The dust-bag box is shut by a hinged lid, and the lid needs an inner face that seals it. Take the box's front outer face and the centre plane as datum.

The box mouth is 190 wide and 91 deep in plan, with R8 corners and 2.5 mm walls. Its rim lies in one plane that falls 33° to the back. A self-adhesive foam gasket, 4 mm thick, goes on your part and should be squeezed to 2.8.

Inside the lid are four bosses for 3.5 × 13 tapping screws, driven straight up: 78 each side, 26 and 76 back. They end 14.3 (front) and 14.7 mm (back) vertically above the rim plane. The lid's sides lean in: just over the gasket you have 96 mm each side at the front edge, 98 from 8 mm back and 100 from 13 mm back. Lengthwise you have from 3 ahead to 93.5 back.

Fan suction, taken as 5 kPa, pulls the part onto the rim. The lid opens 130°, and the bag must then lift straight out. We build 4,000 robots a year, with one each.

A gasket seals evenly only against a face parallel to the rim, so the liner is a flat plate tilted at the same 33°, 2.8 mm above the rim plane. Following the slope also keeps it shallow, which leaves the mouth free when the lid stands open.

The plate overlaps the box by 1.5 mm all round: 193 × 94 mm in plan. Its R9.5 corners clear the lid's narrow front: it reaches its full 96.5 mm each side only 8 mm back, where there are 98. At 2.5 mm thick it spans about 103 mm between the rims. The suction gives 0.57 × 0.005 × (103 / 2.5)² = 4.8 MPa, which is little for PC-ABS.

The lid's bosses end well above the plate. Four cups therefore rise from it to meet them, each with a 2.5 mm floor under the screw head. The heads end about 5 mm inside the face, clear of the bag. The cups stand upright while the plate slants, so the part is moulded with its parting along the slant.

CAD program (CadQuery, mm):

```python
"""Lid liner. x = 0 is the centre plane, y runs to the back and z up; the box's front outer face lies at y = 59, and its rim there at z = 619.1."""

from math import cos, radians, sin, tan
import cadquery as cq

DOWN = (0, 0, -1)
SIDES = (1, -1)
THIN = 2.5
DRAFT = 1
CLEAR = {3.5: 4}
TOP_Z = 532
LID_TOP = 647
LID_KNEE = 62
LID_SLOPE = 33
LINER_UNDER = 22.2
BOX_HALF = 95
BOX_FRONT = 59
BOX_BACK = 150
BOX_R = 8


def slope(degree):
    return tan(radians(degree))


PANEL = cq.Plane(
    origin=(0, LID_KNEE, LID_TOP),
    xDir=(1, 0, 0),
    normal=(0, sin(radians(LID_SLOPE)), cos(radians(LID_SLOPE))),
)
LINER_SCREWS = [(s * 78, y, z) for s in SIDES for y, z in ((85, 614), (135, 582))]


def well(high, inset=0, bore=11):
    """The outside of a sunk screw seat; with an inset of THIN, its inside."""
    r, length = bore / 2 + THIN - inset, high + THIN - inset
    cone = cq.Solid.makeCone(r, r + length * slope(DRAFT), length, cq.Vector(0, 0, THIN - inset), cq.Vector(*DOWN))
    return cq.Workplane(obj=cone)


def over_slope(depth, high=300):
    """All that lies over a plane so far under the lid's slope, up to high above that plane."""
    return cq.Workplane(PANEL).workplane(offset=-depth).rect(600, 600).extrude(high)


def box_plan(grow):
    """The box's outline, grown all round, as a block from TOP_Z to LID_TOP."""
    return (
        cq.Workplane("XY", origin=(0, (BOX_FRONT + BOX_BACK) / 2, TOP_Z))
        .rect(2 * (BOX_HALF + grow), BOX_BACK - BOX_FRONT + 2 * grow)
        .extrude(LID_TOP - TOP_Z)
        .edges("|Z")
        .fillet(BOX_R + grow)
    )


liner = box_plan(1.5).intersect(over_slope(LINER_UNDER, THIN))

# Sunk screw seats
within = over_slope(LINER_UNDER - 1)
for place in LINER_SCREWS:
    liner = liner.union(well(20, 0, 9).translate(place).intersect(within))
for place in LINER_SCREWS:
    liner = liner.cut(well(20 + 4, THIN, 9).translate(place))
    liner = liner.cut(cq.Workplane("XY", origin=place).circle(CLEAR[3.5] / 2).extrude(THIN + 0.5))

result = liner
```
